- Closes the open hub of a welding robot's arm joint, so that spatter and dust stay off the screws and the grease relief valve inside.
- Hub, measured from its milled outer face: a 126 mm bore, at least 40 mm deep, in a flat rim at least 160 mm across. Four M4 threads, 10 deep, on a 139 mm circle at 45°.
- Nothing inside the hub stands within 10 mm of the face.
- A cable harness sweeps past, 30 mm off the face over the hub's middle and down to 20 mm at the cap's rim, and may brush the cap.
- No load beyond a knock by hand. It comes off when the valve is checked.
- Two per robot, 400 a year.

This is a lid, so the work is in centring it and keeping it kind to the harness. It is turned from 6061 and then drilled.

A spigot of 125.8 mm drops 3 mm into the 126 mm bore. The 0.2 mm of play lets it come off by hand, and the screws needn't locate it. The flange is 152 mm across and 5 mm thick, which leaves 4.25 mm of metal outside each 4.5 mm hole.

M4 x 12 screws pass the 5 mm and grip 7 mm of thread. With their heads the cap stands 9 mm off the hub, 11 mm short of the harness even where that comes down to 20 mm. The outer edge has a 1.5 mm chamfer, so a sleeve that brushes it isn't cut.

The model, in build123d:

```python
"""Hub cap."""

import math
from collections import namedtuple
from build123d import *

def ring(circle, count, start=0, about=(0, 0)):
    """Evenly spaced spots on a bolt circle."""
    return [polar(circle / 2, start + 360 * k / count, about) for k in range(count)]


def polar(radius, angle, about=(0, 0)):
    return about[0] + radius * math.cos(math.radians(angle)), about[1] + radius * math.sin(math.radians(angle))


CENTRE = [(0, 0)]
CLEAR = {3: 3.4, 4: 4.5, 5: 5.5, 6: 6.6, 8: 9, 10: 11, 12: 13.5, 16: 18}
LEAD_IN = 0.5
HUB_RECESS = 126
CAP_D, CAP_T, CAP_SPOTS = 152, 5, ring(139, 4, 45)
Cut = namedtuple("Cut", "kind side at d depth spots pitch", defaults=[0])


def on(side, at, spots=CENTRE):
    """A place for each spot on a face, with z pointing out of it."""
    axis, way = "XYZ".index(side[1]), int(side[0] + "1")
    out = tuple(way * (k == axis) for k in range(3))
    return [Plane((*spot[:axis], at, *spot[axis:]), x_dir=(0, 1, 0) if axis == 0 else (1, 0, 0), z_dir=out).location for spot in spots]


def drilled(side, at, d, depth, spots=CENTRE):
    return Cut("drill", side, at, d, depth, spots)


def pilot(cut):
    """Diameter and depth of the drill that goes first."""
    if cut.kind == "tap":
        return round(cut.d - cut.pitch + 0.01, 1), cut.depth + 2 * cut.pitch
    return (round(cut.d - 0.2, 1), cut.depth + 0.5) if cut.kind == "ream" else (cut.d, cut.depth)


def turned(profile):
    """The solid of a profile of (radius, z) about z."""
    return Solid.revolve(Face(Wire.make_polygon([(r, 0, z) for r, z in profile])), 360, Axis.Z)


def swept_by(cut):
    """The room that a feature takes out of its piece, at one spot."""
    if isinstance(cut.d, tuple):
        return Solid.make_box(*cut.d, cut.depth, Plane((-cut.d[0] / 2, -cut.d[1] / 2, 0)))
    r, (drill, deep) = cut.d / 2, pilot(cut)
    point = [(drill / 2, -deep), (0, -deep - 0.3 * drill)]
    shapes = {"face": [(r, 0), (r, cut.depth), (0, cut.depth)], "drill": [(r, 0), *point],
              "seat": [(r + LEAD_IN, 0), (r, -LEAD_IN), (r, -cut.depth), (0, -cut.depth)],
              "tap": [(r, 0), (r, -cut.depth), (drill / 2, -cut.depth), *point]}
    shapes["ream"] = shapes["tap"]
    return turned([(0, 0), *shapes.get(cut.kind, [(r, 0), (r, -cut.depth), (0, -cut.depth)])])


def machine(cuts):
    """Takes the features out of the part that is being built."""
    for cut in cuts:
        tool = swept_by(cut)
        add([place * tool for place in on(cut.side, cut.at, cut.spots)], mode=Mode.SUBTRACT, clean=False)


Turned = namedtuple("Turned", "outside inside")


def steps(z, diameters, way=1, edge=LEAD_IN):
    """A profile from z through (diameter, up to z) steps, with a lead-in on each outer corner and a ramp at each small step; way is -1 for a bore."""
    points, radii = [], [d / 2 for d, _ in diameters]
    for k, (r, (_, end)) in enumerate(zip(radii, diameters)):
        before, after = (way * (r - radii[j]) if 0 <= j < len(radii) else math.inf for j in (k - 1, k + 1))
        points += [(r - way * edge, z), (r, z + edge)] if before > edge else [(r, z + (before > 0))]
        points += [(r, end - edge), (r - way * edge, end)] if after > edge else [(r, end - (after > 0))]
        z = end
    return points


def section_of(piece):
    """A turned piece's half section, in the XZ plane."""
    inside = piece.inside or [(0, piece.outside[0][1]), (0, piece.outside[-1][1])]
    return Face(Wire.make_polygon([(r, 0, z) for r, z in piece.outside + inside[::-1]]))


HUB_CAP = Turned([*steps(-3, [(HUB_RECESS - 0.2, 0), (CAP_D, CAP_T)])[:-2], (CAP_D / 2, CAP_T - 1.5), (CAP_D / 2 - 1.5, CAP_T)], [])
HUB_CAP_CUTS = [drilled("+Z", CAP_T, CLEAR[4], CAP_T + 1, CAP_SPOTS)]

with BuildPart() as cap:
    revolve(section_of(HUB_CAP), Axis.Z)
    machine(HUB_CAP_CUTS)

result = cap.part
```
